- Keeps loose wires away from a turning crank in a small vacuum pump.
- Datum: the shaft's axis on the crank housing's flat end face; y across, z up; mm.
- Housing: its mouth is 56.6 wide and runs from z = −26.3 to 43.3. M3 threads, 6 deep, lie at y = ±27, z = −18 and 33.
- Shaft: diameter 8, turns at 2,800 rpm and passes through the cover at one end of the pump.
- Crank: ends 9 behind the face.
- Wires: 2 thick with their insulation.
- Above: a plastic panel with its underside at z = 44, which must not be touched.
- Air: the diaphragm over the crank chamber displaces 6.6 cm³ each half turn, and the chamber must breathe.
- No load except its own screws. Indoors, 5 to 40 °C.
- Needed: 10,000 a year.

Nothing presses on this cover and the crank stays 9 mm behind it, so a flat plate is enough. I stamp it from 1 mm galvanised steel: pierced, then blanked, with no bend.

It measures 62 × 71 mm and overlaps the mouth at both sides and below. At the top it stops at z = 42.5, which leaves 1.5 mm under the plastic panel. That leaves a slit of about 0.8 mm along the chamber's ceiling, too narrow for a wire and harmless in a chamber that has to breathe.

Where the shaft passes, the cover's 11 mm middle hole clears it by 1.5 mm all round and serves as the vent. With the shaft in it, 45 mm² stay open. Half a turn lasts 0.0107 s, so the air moves on average at 6,600 / 0.0107 / 45 = 13,700 mm/s, about 14 m/s, which costs little pressure.

At the pump's other end no shaft fills the hole, and a 2 mm wire would slip through the open 11 mm and could reach the crank. So that end's cover has three slots of 1.5 × 12 mm in place of the middle hole; they stop the wire and leave about 53 mm² open, through which the air moves at about 12 m/s. The two covers are otherwise alike, 5,000 a year of each, and one tool makes both with a change of its middle punches.

The four 3.4 mm screw holes keep 2.3 mm from the edge, over twice the thickness, so blanking does not bulge it.

The model, in CadQuery:

```python
"""Crank covers for the pump's two ends. One has a middle hole that passes the shaft, the other three slots; both vent the crank chamber.
Drawn lying flat: x here is the brief's y, y is its z, and z = 0 lies on the housing's end face."""

import cadquery as cq

LID_HOLES = [(y, z) for y in (-27, 27) for z in (-18, 33)]
LID_T, LID_W, LID_Z, LID_HOLE = 1, 62, (-28.5, 42.5), 11
LID_SLOT, SLOT_PITCH = (12, 1.5), 5  # too narrow for a 2 mm wire
SHAFT_END = False  # False draws the slotted cover, True the one that the shaft passes through

lid = (
    cq.Workplane("XY")
    .center(0, sum(LID_Z) / 2)
    .rect(LID_W, LID_Z[1] - LID_Z[0])
    .extrude(LID_T)
    .edges("|Z")
    .fillet(3)
)
holes = (
    cq.Workplane("XY")
    .circle(LID_HOLE / 2)
    .pushPoints(LID_HOLES)
    .circle(1.7)
    .extrude(LID_T)
)

slots = (  # for the end without the shaft
    cq.Workplane("XY")
    .pushPoints([(0, k * SLOT_PITCH) for k in (-1, 0, 1)])
    .slot2D(*LID_SLOT)
    .pushPoints(LID_HOLES)
    .circle(1.7)
    .extrude(LID_T)
)

result = lid.cut(holes if SHAFT_END else slots)
```
